- Keeps the O-ring of a submarine toy's vertical motor shaft in place, and its grease on the water's side.
- Datum: floor of the recess that takes the part, measured downward.
- Recess: in the underside of an ABS motor housing, 4.5 mm diameter, 1.9 mm deep.
- O-ring: 0.74 × 1.02 mm, in a 2.4 mm pocket that opens into the recess's floor.
- Shaft: 0.8 mm, 13,000 rpm in both directions; it must not touch this part.
- Propeller hub: 2.6 mm diameter, its face 2.3 mm below the datum.
- In fresh water at 5 kPa; fixed for life.
- One per boat, 100,000 a year.

This disc has to do three things in 1.9 mm of depth: back the ring, hold grease and let the shaft pass. It is injection-moulded in ABS so that it can be solvent-cemented into the housing. At 4.4 mm diameter it leaves 0.05 mm all round for the cement.

On the ring's side is a grease chamber, 1.6 mm wide and 1.2 mm deep. The face round it supports the O-ring out to the 2.4 mm wall of its pocket. Below the chamber the hole narrows to 1.2 mm, which gives the shaft 0.2 mm all round and slows the loss of grease.

The lid ends flush with the housing, so the propeller's hub keeps its 0.4 mm gap. The gate is on the outer face beside the hub, where a scar harms neither the cemented rim nor the running gap.

The part in build123d (millimetres):

```python
"""Seal lid. Cemented into the pod under the dive shaft's O-ring, and holds its grease; z = 0 lies on its seat."""

from build123d import *

SHAFT_WAY = 1.2
GREASE_D, GREASE_L, GREASE_LIP = 1.6, 1.2, 0.7  # the chamber on the water's side of the ring, and the wall that keeps it
LID_D, LID_T = 4.4, GREASE_L + GREASE_LIP


def turned(outline, axis="Z", at=(0, 0, 0)):
    """A solid of revolution from corners (radius, position along the axis), closed along the axis."""
    corners = [(0, outline[0][1]), *outline, (0, outline[-1][1])]
    with BuildPart() as solid:
        with BuildSketch(Plane.XZ if axis == "Z" else Plane.XY):
            with BuildLine():
                Polyline([p if axis == "Z" else p[::-1] for p in corners], close=True)
            make_face()
        revolve(axis=Axis.Z if axis == "Z" else Axis.X)
    return solid.part.moved(Pos(*at))


def gland_outline(seat, way):
    """Grease chamber and shaft's way beyond the seat of a seal ring."""
    chamber = seat + way * GREASE_L
    return [(GREASE_D / 2, seat), (GREASE_D / 2, chamber), (SHAFT_WAY / 2, chamber + way * 0.15), (SHAFT_WAY / 2, chamber + way * GREASE_LIP)]


with BuildPart() as lid:
    add(turned([(LID_D / 2 - 0.15, 0), (LID_D / 2, 0.15), (LID_D / 2, LID_T)]))
    add(turned(gland_outline(0, 1)), mode=Mode.SUBTRACT)

result = lid.part
```
